- Middle shell of a dry underwater motor pod. It holds the stator and passes its heat to the sea.
- Datum: rear seam face, forward positive.
- Rear neighbour: a male spigot 10 long, pilot 64.9, thread M64 × 0.75, which brings its own O-ring.
- Front neighbour: seam at 33.5; a socket 11.1 deep, bore 65 for the first 4.7, then M64 × 0.75 as far as 10, then a thread relief. This joint needs a seal of 1.5 cord.
- Stator: 60 across, from 10 to 45. The rotor runs inside it with an air gap of 0.5, centred by bearings in both neighbours.
- Outside: a lined clamp of 69 bore, 20 wide, between the seams.
- Loads: 3 bar from outside; up to 180 W of heat.
- Sea water; 300 a year.

The clamp sets the outside at 69 and the stator sets the inside, so this is a tube with a joint at each end. I turn it from 6061 tube, which conducts heat well and wastes little metal.

The stator's seat is 60.04, a slip fit to be filled with heat-conducting epoxy. It runs right through the front spigot, so nearly the whole stack touches metal. Seat and spigot are cut in one chucking, because any error between them eats into the 0.5 air gap.

The rear end is a socket: bore 65 for the O-ring, then the thread. The front spigot has a 64.9 pilot with an O-ring groove 1.15 deep. That leaves 1.28 of wall over the stator's seat, and 3 bar puts only 0.3 × 65 / (2 × 1.28) = 7.6 MPa in it. Chamfers at the bores lead the O-ring and the stator in. Outside it is hard anodised, and so are the rear socket's 65 bore and the front pilot with its groove, because sea water comes through both seams as far as the O-rings; the stator's seat stays bare for the bond.

CAD program (CadQuery, mm):

```python
"""Barrel."""

import cadquery as cq

LEAD_IN = 0.3
POD_D = 69
BARREL_Z = 25.5
NOSE_Z = 59
SEAM = 0.25  # chamfer at the rear seam
NOSE_SEAM = 0.1
RELIEF_W = 1.1
RELIEF_DEPTH = 0.55
GLAND_W = 2
GLAND_DEPTH = 1.2
PILOT_PLAY = 0.1
PILOT_TAPER = 0.5
SHELL_PILOT_D, SHELL_THREAD_D, SHELL_PILOT_L, SHELL_SPIGOT_L, SHELL_GLAND_AT = 65, 64, 4.2, 10, 2.2
STATOR_SEAT_D = 60.04  # a slip fit, filled with heat-conducting epoxy along the whole barrel
STATOR_Z = BARREL_Z + SHELL_SPIGOT_L


def turned(base, *corners):
    """A half section through corners (radius, height), revolved, for a piece whose origin lies at the height base."""
    return cq.Workplane("XZ", origin=(0, 0, -base)).polyline(corners).close().revolve(360, (0, 0), (0, 1))


def band(base, d1, d2, z, width):
    """A groove or ring between two diameters, from z upward."""
    return turned(base, (d1 / 2, z), (d2 / 2, z), (d2 / 2, z + width), (d1 / 2, z + width))


def gland(base, pilot_d, z):
    """The groove for an O-ring whose middle lies at z."""
    return band(base, pilot_d - 2 * GLAND_DEPTH, POD_D, z - GLAND_W / 2, GLAND_W)


def outer_relief(base, thread_d, z):
    return band(base, thread_d - 2 * RELIEF_DEPTH, thread_d + 0.4, z, RELIEF_W)


def inner_relief(base, thread_d, z):
    return band(base, thread_d - 0.4, thread_d + 0.2, z, RELIEF_W)


BARREL_THREAD_Z = (BARREL_Z + SHELL_PILOT_L + 0.5, STATOR_Z)


def barrel_body():
    pod_r, thread_r, seat_r = POD_D / 2, SHELL_THREAD_D / 2, STATOR_SEAT_D / 2
    socket_r = SHELL_PILOT_D / 2
    pilot_r = (SHELL_PILOT_D - PILOT_PLAY) / 2
    pilot_end, spigot_end = NOSE_Z + SHELL_PILOT_L, NOSE_Z + SHELL_SPIGOT_L
    seat_z = STATOR_Z + RELIEF_W
    return turned(
        BARREL_Z,
        (pod_r - SEAM, BARREL_Z),
        (pod_r, BARREL_Z + SEAM),
        (pod_r, NOSE_Z - NOSE_SEAM),
        (pod_r - NOSE_SEAM, NOSE_Z),
        (pilot_r, NOSE_Z),
        (pilot_r, pilot_end - PILOT_TAPER),
        (thread_r, pilot_end),
        (thread_r, spigot_end - 0.5),
        (thread_r - 0.5, spigot_end),
        (seat_r + 0.5, spigot_end),
        (seat_r, spigot_end - 0.5),
        (seat_r, seat_z + LEAD_IN),
        (seat_r + LEAD_IN, seat_z),
        (thread_r, seat_z),
        (thread_r, BARREL_THREAD_Z[0]),
        (socket_r, BARREL_THREAD_Z[0]),
        (socket_r, BARREL_Z + 0.4),
        (socket_r + 0.4, BARREL_Z),
    )


result = (
    barrel_body()
    .cut(gland(BARREL_Z, SHELL_PILOT_D, NOSE_Z + SHELL_GLAND_AT))
    .cut(outer_relief(BARREL_Z, SHELL_THREAD_D, NOSE_Z + SHELL_PILOT_L))
    .cut(inner_relief(BARREL_Z, SHELL_THREAD_D, STATOR_Z))
)
```
